Please design the cover for a ring of screws on a robot's forearm. The screws sit in a round neck, 86 mm outside. Measured from the neck's end face, their centres are 5.9 mm back, and each countersink is 9.4 mm across. There are twelve, with their heads 0.2 below the surface.

At the end face the neck meets the forearm, which has a shoulder 88 mm across; the cover should end within 0.5 mm of its surface. The neck's cylindrical land runs 11.5 mm back from the face, and then the casting swells.

The cover keeps dust and splashes out of the screw heads and the notch beside them. It carries no load and turns with the arm. A technician must be able to take it off and refit it without tools. Yearly need: 200.

A plain rubber ring does this: it seals by its own tension and comes off by hand. I cut it from extruded EPDM hose, so its length is the only size made per piece and no mould is needed.

The free bore is 83.5 mm, 3 % under the neck's 86. A bore of 85.14, 1 % under, would be too little to keep it tight: extruded hose this wide varies by about 1.3 either way, so it could come out at 86.4 and sit loose. Mine grips the neck even at 84.8, and still stretches over the 88 mm shoulder. The wall is 1.3, which makes the outside 86.1 as cut. Stretched on, it ends about 0.3 above the forearm's shoulder.

The length is 11.5 mm as cut, the whole land; stretched on, it shortens to about 11.3. The countersinks end 10.6 from the face, so about 0.7 of rubber lies beyond them. The edges stay square, as cut: one butts against the shoulder, and the other ends just before the casting begins to swell.

CAD program (CadQuery, mm):

```python
"""Forearm root band. z = 0 is its end at the casting's swell; the neck's end face is at z = 11.5."""

import cadquery as cq


def sleeve(bore, outside, length):
    return cq.Workplane("XY").circle(outside / 2).circle(bore / 2).extrude(length)


SEAM_WIDTH = 11
BAND_LAP = 0.5  # the band is this much longer than its seam's width
BAND_BORE, BAND_WALL = 83.5, 1.3  # drawn free, as cut; the hose's bore varies by 1.3 either way, and must stay under the neck's 86

result = sleeve(BAND_BORE, BAND_BORE + 2 * BAND_WALL, SEAM_WIDTH + BAND_LAP)
```
